- Holds a laser can at the right distance from a fibre, and lets it be focused before it is fixed for good.
- Datum: the face welded to an optical block, whose own face reaches at least 2.5 from the axis.
- Laser can: cap Ø3.6 x 3.0, header Ø5.6 x 1.2. The header's front belongs 3.3 from the datum, and must be able to move 0.3 either way.
- The header is fixed by laser spots from outside, without heating the lens much.
- Room: Ø7.0 round the axis.
- 0 to 70 °C; the focus must not drift. 200,000 a year.

Focusing is a slide along the axis, so the sleeve ends in a cup with a bore of Ø5.62, only 0.02 larger than the header. The can moves straight and hardly sideways. The cup's floor lies 3.0 from the weld face, which gives the header its 0.3 of travel forward; 0.3 backward still leaves it 0.6 deep in the cup.

The cup is Ø6.3 outside, so its wall is 0.34 and a laser spot can weld through it into the header. The neck is Ø4.8, which fits on the block's face, and its Ø3.8 bore clears the cap by 0.1 all round.

The material is 304 stainless, for the welds. Cup, bore and neck are turned in one chucking, so they share an axis, and the weld face is ground.

The model, in OpenSCAD:

```openscad
// Focus sleeve.

$fn = 96;

laser_d = 5.6;
focus_d = 4.8;
focus_neck = 2.4;
focus_bore = 3.8;
focus_floor = 3.0;
focus_l = 4.2;
cup_d = 6.3;
cup_bore = laser_d + 0.02;  // the laser's header slides in this cup for focus, and is welded through its wall

eps = 0.01;

module sleeve() {
    difference() {
        rotate_extrude()
            union() {
                square([focus_d / 2, focus_neck + eps]);
                translate([0, focus_neck])
                    square([cup_d / 2, focus_l - focus_neck]);
            }
        translate([0, 0, -eps])
            cylinder(d = focus_bore, h = focus_l + 2 * eps);
        translate([0, 0, focus_floor])
            cylinder(d = cup_bore, h = focus_l - focus_floor + eps);
    }
}

sleeve();
```
